A moulded serving tray rests on two rails and overhangs them widely on both sides. Your part closes it from below and carries that overhang. Datum: the tray's middle, x to the side.

The rails are 16 mm wide, run fore and aft at x ±55, and have M4 threads at y ±90. The tray has eight bosses, level with the rails' undersides, for 2.9 mm screws at (±190, ±90) and (±135, ±180). Its skirt leaves 443.8 x 399.8 mm inside, corners 54.9.

Four 10 mm pegs on the robot's frame, at x ±55, reach in as far as y ±198. The finished tray is lowered past them.

The worst load is 10 kg set down along one side, which reaches the bosses at x 190. Diners see the part from below, and it gets wiped. We need 8,000 a year.

One flat sheet can hold the overhang if it is screwed to the rails and to all eight bosses. From the rail's screws at x 55 to the bosses at 190 the lever is 135 mm, so 98 N gives 13.2 N m. Over the sheet's 398 mm length, less two 5 mm screw holes, 2.5 mm of aluminium sees about 33 MPa and bends about 4 mm, with no help counted from the moulding.

5052 sheet is light and cuts cleanly by laser. The outline is 442.4 x 398.4 mm, which leaves 0.7 mm to the tray's skirt all round.

At that length the sheet would catch the pegs by about 1 mm as the tray is lowered, so four notches, 16 mm wide and 2.2 mm deep, let them pass. Screw holes are 3.8 and 5 mm, wide enough for the scatter between moulding and rails. Powder coating gives a surface that wipes clean.

CAD program (OpenSCAD, mm):

```openscad
// Tray underside. It lies on the rails' undersides and carries the tray's overhang by the eight bosses.

$fn = 96;

CORNERS = [[1, -1], [-1, -1], [-1, 1], [1, 1]];

function four(x, y) = [for (c = CORNERS) [c[0] * x, c[1] * y]];

WALL = 3;
CLEAR = [[2.9, 3.4], [3, 3.4], [3.5, 4], [4, 4.5], [5, 5.5], [6, 6.6]];  // clearance holes
TRAY = [450, 406, 58];
TRAY_WALL = 2.5;
TRAY_SCREWS = concat(four(190, 90), four(135, 180));
RAIL = [16, 10];
RAIL_L = 396;
RAIL_X = 55;
RAIL_SCREW_Y = 90;
PEG_D = 10;

module rounded_rectangle(x, y, r) {
    offset(r = r)
        square([x - 2 * r, y - 2 * r], center = true);
}

module holes(points, d) {
    for (p = points)
        translate(p)
            circle(d = d);
}

module outline() {
    difference() {
        rounded_rectangle(TRAY[0] - 2 * WALL - 1.6, TRAY[1] - 2 * WALL - 1.6, TRAY[2] - WALL - 0.8, $fn = 360);
        for (p = four(RAIL_X, RAIL_L / 2 + PEG_D / 2 - 1))  // the pegs pass as the tray is set down
            translate(p)
                rounded_rectangle(RAIL[0], PEG_D, 1);
    }
}

linear_extrude(height = TRAY_WALL)
    difference() {
        outline();
        holes(TRAY_SCREWS, lookup(2.9, CLEAR) + 0.4);
        holes(four(RAIL_X, RAIL_SCREW_Y), lookup(4, CLEAR) + 0.5);
    }
```
